This tyre gives a small two-wheeled robot its grip on smooth indoor floors.
Datum: the rim's inner face, on the axle; z outward, mm.
- The rim is 24 diameter up to z = 4, rises to 24.8 at z = 5.2 and ends at z = 16. Its bore is 17.
- The axle runs 14.5 above the floor.
- The robot's body is 4.3 inboard of the rim's inner face.
- The outer end may reach z = 22.
- A screw with a 3.8 head is driven along the axle from outside, with the tyre on.
- Load 1.1 N; up to 130 rpm in both directions, with sudden reversals.
- The tyre must stay on without glue and come off for replacement. It must not mark the floor.
- Two per robot, 20 a year.

Twenty a year do not pay for a rubber mould, so the tyre is turned from polyurethane rod (TPU). Bore and tread are cut in one chucking, so that it runs true.

The axle height fixes 29 mm outside. The bore is 23.6 mm, stretched 0.4 mm over the rim, and steps out by 0.4 mm in radius where the rim swells. The narrow part is trapped inboard of the swell. To fit it, the rubber stretches from 23.6 to 24.8 mm, about 5 %, which a hand can do.

A 2 mm wall closes the outer end and bears on the rim's end face, so the tyre cannot shift inward either. Its 16 mm mouth leaves the screwdriver ample room. The whole tyre is 18 mm wide.

Eight grooves, 0.8 mm wide and 0.5 mm deep, ring the tread at 1.8 mm pitch. They stay between the 1.5 mm shoulder radii and leave at least 1.8 mm of rubber over the rim.

The model, in CadQuery:

```python
"""Tyre."""

import cadquery as cq

TYRE_D, TYRE_W, TYRE_SHOULDER = 29, 18, 1.5
TYRE_MOUTH, TYRE_LIP = 16, 2
TYRE_BORE = 23.6  # stretched 0.4 over the rim
GROOVES, GROOVE_PITCH, GROOVE_W, GROOVE_DEPTH = 8, 1.8, 0.8, 0.5
RIM_CHAMFER = 0.5
RIM_L = TYRE_W - TYRE_LIP
LOCK_FROM, LOCK_TO, LOCK_RISE = 4, 5.2, 0.4  # the rim swells inside the tyre, so that the tyre can't walk off
GROOVE_ZS = [TYRE_W / 2 + (k - (GROOVES - 1) / 2) * GROOVE_PITCH for k in range(GROOVES)]

r, bore, mouth, c = TYRE_D / 2, TYRE_BORE / 2, TYRE_MOUTH / 2, RIM_CHAMFER
tyre = (
    cq.Workplane("XZ")
    .polyline([(bore + c, 0), (r, 0), (r, TYRE_W), (mouth, TYRE_W), (mouth, RIM_L), (bore + LOCK_RISE, RIM_L),
               (bore + LOCK_RISE, LOCK_TO), (bore, LOCK_FROM), (bore, c)])
    .close()
    .revolve(360, (0, 0, 0), (0, 1, 0))
    .edges(cq.selectors.RadiusNthSelector(-1))
    .fillet(TYRE_SHOULDER)
)
grooves = (
    cq.Workplane("XZ")
    .pushPoints([(r, z) for z in GROOVE_ZS])
    .rect(2 * GROOVE_DEPTH, GROOVE_W)
    .revolve(360, (0, 0, 0), (0, 1, 0))
)

result = tyre.cut(grooves)
```
